- Job: the backbone of a car's wiper drive. It holds the motor and the wiper pivot apart and hangs on one body bolt.
- Datum: the left motor bolt, on the motor's flat mounting face. x runs to the right bolt, y away from the motor, z up.
- Motor: two M6 cap screws at x = 0 and 120, driven from the far side toward the motor.
- Body bolt: centre at (-68, 82, -22), axis leaning 17° toward +y. Its rubber mount has an 18 mm neck and a 4 mm groove, and goes in from the edge.
- Pivot: a cast spigot with its root at (250, 0, 106), pointing along (-0.95, 0.05, -0.30). It is 35.5 long and 17.7 across, thinning to 17.2. Eight ball-shaped hollows, in rings 17.5 and 29 from the root, are there to lock the frame on.
- Worst load, with the blade jammed: about 20 N m at the spigot and 30 N m beside the motor.
- Road spray and salt.
- 200,000 a year.

The three interfaces lie in different planes and the load bends the frame in more than one direction, so I use a round tube: S235, 22 x 2 mm, zinc-plated. Its 18 mm bore slides over the spigot. Bending is 30,000 / 577 = 52 MPa in the round section.

Three bends share one 32 mm radius, for one bending tool. The last leaves 36 mm straight for the 35.5 mm spigot.

The body end is pressed flat to 4 mm, which fits the mount's groove. Its 18 mm hole opens to the end through a 15.6 mm throat, so the mount snaps in and stays.

The motor's length is squared to 19.5 mm to give a flat seat. Each screw passes an 11 mm window in the far wall and clamps the near wall alone, so it can't crush the tube. The window's edge may just yield in a jam; that needs a test.

On the spigot, the mouth is swaged down over 12 mm and eight dents are driven into the hollows, all slightly tight, to leave no play.

The part in CadQuery (millimetres):

```python
"""Frame tube.

The origin is on the axis of the motor's output shaft, level with the motor bolts. The brief's datum lies
at (-67.4, 48.3, 0) here, and its x axis is turned 10.5 degrees from this x toward y; z is the same.
"""

import math
import cadquery as cq

BOLTS_U = (-57.5, 62.5)
BOLT_HOLE = 6.6
FLAT_RUN = 1.2  # a flattened tube is round again after so many diameters
SPIGOT_POCKETS = (6, 17.5, 29)
SPIGOT_PLAY = 0.3
GROMMET_NECK = 18
TUBE_D, TUBE_WALL, TUBE_BEND = 22, 2, 32
TUBE_YAW, TUBE_V, TUBE_KNEES = 10.5, 69.5, (-130, 134)
TUBE_START, TUBE_LAST = (-124, 157, -27), 59
EYE_FLAT, EYE_AT = 30, 16.5
EYE_MOUTH, EYE_MOUTH_AT = 21, 5  # opens the eye, so that the grommet snaps in from the end
SQUARE, SQUARE_R = 19.5, 5
SQUARE_U, SQUARE_L, SQUARE_RUN = 2.5, 155, 12
DENTS, DENT_ANGLES, DENT_R, DENT_DEEP = SPIGOT_POCKETS[1:], (45, 135, 225, 315), 3.8, 2.5
SWAGE_L, SWAGE_RUN = 12, 0.6  # the tube's mouth is closed down all round on the spigot, from its root
CRIMP_GRIP = 0.02  # swage and dents are this much tight on the spigot
BOLT_V, BOLT_WINDOW = TUBE_V - SQUARE / 2 + TUBE_WALL, 11  # the bolts pass the far wall and bear on the near one
FRAME = cq.Location((0, 0, 0), (0, 0, 1), TUBE_YAW)
PIVOT = cq.Location((204, 102.5, 82.5), (1, 0, 0), -23) * cq.Location((0, 0, 0), (0, 1, 0), -13)
SPIGOT = PIVOT * cq.Location((-21, -17, 24), (0, 1, 0), -96)  # z points out along the spigot


def position(place, point):
    """The point, given in the frame of place, as a global vector."""
    return cq.Vector(*(place * cq.Location(point)).toTuple()[0])


TUBE_PATH = [position(FRAME, point) for point in (TUBE_START, *[(u, TUBE_V, 0) for u in TUBE_KNEES])]
TUBE_PATH += [position(SPIGOT, (0, 0, z)) for z in (TUBE_LAST, 0)]


def toward(a, b):
    """The place at a whose x points to b, and whose y is level."""
    along = b - a
    return cq.Location(cq.Plane(a, along, along.cross(cq.Vector(0, 0, 1).cross(along))))


EYE = toward(*TUBE_PATH[:2])
BOLT_PLACES = [FRAME * cq.Location((u, BOLT_V, 0), (1, 0, 0), -90) for u in BOLTS_U]
DENT_PLACES = [
    SPIGOT
    * cq.Location((0, 0, 0), (0, 0, 1), angle)
    * cq.Location((TUBE_D / 2 + DENT_R - DENT_DEEP, 0, z), (0, 1, 0), 90)
    for z in DENTS
    for angle in DENT_ANGLES
]


def placed(part, *places):
    """Copies of the part's solid at the places."""
    solid = part.solids().val()
    return cq.Compound.makeCompound([solid.moved(place) for place in places])


def flattened(d, wall, flat):
    """A tube's end along x, pressed shut over the length flat, and its run back to round."""
    wide = math.pi * (d - wall) / 2 + wall

    def run(inset):
        return (
            cq.Workplane("YZ", origin=(flat, 0, 0))
            .slot2D(wide - 2 * inset, max(2 * (wall - inset), 0.02))
            .workplane(offset=FLAT_RUN * d)
            .slot2D(d - 2 * inset - 0.05, d - 2 * inset - 0.1)
            .loft(ruled=True)
        )

    shut = cq.Workplane("YZ").slot2D(wide, 2 * wall).extrude(flat)
    return run(0).cut(run(wall)).union(shut)


def tube_bends():
    """Each bend's first and last point, its directions in and to the centre, and its angle."""
    for a, corner, b in zip(TUBE_PATH, TUBE_PATH[1:], TUBE_PATH[2:]):
        before, after = (corner - a).normalized(), (b - corner).normalized()
        angle, normal = before.getAngle(after), before.cross(after).normalized()
        lead_in = TUBE_BEND * math.tan(angle / 2)
        yield corner - before * lead_in, corner + after * lead_in, before, normal.cross(before), math.degrees(angle)


def swaged():
    r = TUBE_D / 2 - TUBE_WALL
    closed = r - SPIGOT_PLAY / 2 - CRIMP_GRIP
    bore = [(closed, 0), (closed, SWAGE_L), (r, SWAGE_L + SWAGE_RUN)]
    profile = bore + [(x + TUBE_WALL, z) for x, z in bore[::-1]]
    return cq.Workplane("XZ").polyline(profile).close().revolve(360, (0, 0, 0), (0, 1, 0))


def squared():
    half = [(SQUARE_L / 2, SQUARE, SQUARE_R), (SQUARE_L / 2 + SQUARE_RUN, TUBE_D - 0.1, TUBE_D / 2 - 0.1)]
    sections = [(-x, side, radius) for x, side, radius in half[::-1]] + half

    def length(inset):
        sketches = [
            cq.Sketch()
            .rect(side - 2 * inset, side - 2 * inset)
            .vertices()
            .fillet(radius - inset)
            .moved(cq.Location((0, 0, x)))
            for x, side, radius in sections
        ]
        return cq.Workplane("YZ").placeSketch(*sketches).loft(ruled=True)

    return length(0).cut(length(TUBE_WALL))


def section(plane):
    return cq.Workplane(plane).circle(TUBE_D / 2).circle(TUBE_D / 2 - TUBE_WALL)


tube = cq.Workplane(obj=placed(flattened(TUBE_D, TUBE_WALL, EYE_FLAT), EYE))
here = position(EYE, (EYE_FLAT + FLAT_RUN * TUBE_D, 0, 0))
for begin, end, before, inward, angle in tube_bends():
    plane = cq.Plane(begin, inward, before)
    tube = tube.union(section(plane).extrude(-(begin - here).Length))
    tube = tube.union(section(plane).revolve(angle, (TUBE_BEND, 0, 0), (TUBE_BEND, 1, 0)))
    here = end
tube = tube.union(section(cq.Plane(SPIGOT)).extrude((TUBE_PATH[-1] - here).Length))

grommet_hole = cq.Workplane().cylinder(TUBE_D, GROMMET_NECK / 2)
eye_mouth = cq.Workplane().cylinder(TUBE_D, EYE_MOUTH / 2)
tube = tube.cut(placed(grommet_hole, EYE * cq.Location((EYE_AT, 0, 0))))
tube = tube.cut(placed(eye_mouth, EYE * cq.Location((EYE_MOUTH_AT, 0, 0))))

# one press jig squares the motor's seat, swages the mouth down on the spigot and drives the dents into their seats
seat = FRAME * cq.Location((SQUARE_U, TUBE_V, 0))
round_length = cq.Workplane().box(SQUARE_L + 2 * SQUARE_RUN, 2 * TUBE_D, 2 * TUBE_D)
tube = tube.cut(placed(round_length, seat)).union(placed(squared(), seat))

round_mouth = cq.Workplane().circle(TUBE_D).extrude(SWAGE_L + SWAGE_RUN)
tube = tube.cut(placed(round_mouth, SPIGOT)).union(placed(swaged(), SPIGOT))

bulge = (
    cq.Workplane()
    .sphere(DENT_R + TUBE_WALL)
    .cut(cq.Workplane(origin=(0, 0, -3)).box(20, 20, 20, centered=(True, True, False)))
)
tube = tube.union(placed(bulge, *DENT_PLACES))
tube = tube.cut(placed(cq.Workplane().sphere(DENT_R), *DENT_PLACES))

bolt_middles = [place * cq.Location((0, 0, TUBE_D / 3)) for place in BOLT_PLACES]
tube = tube.cut(placed(cq.Workplane().circle(BOLT_HOLE / 2).extrude(-TUBE_D), *bolt_middles))
tube = tube.cut(placed(cq.Workplane().circle(BOLT_WINDOW / 2).extrude(TUBE_D), *bolt_middles))

result = tube
```
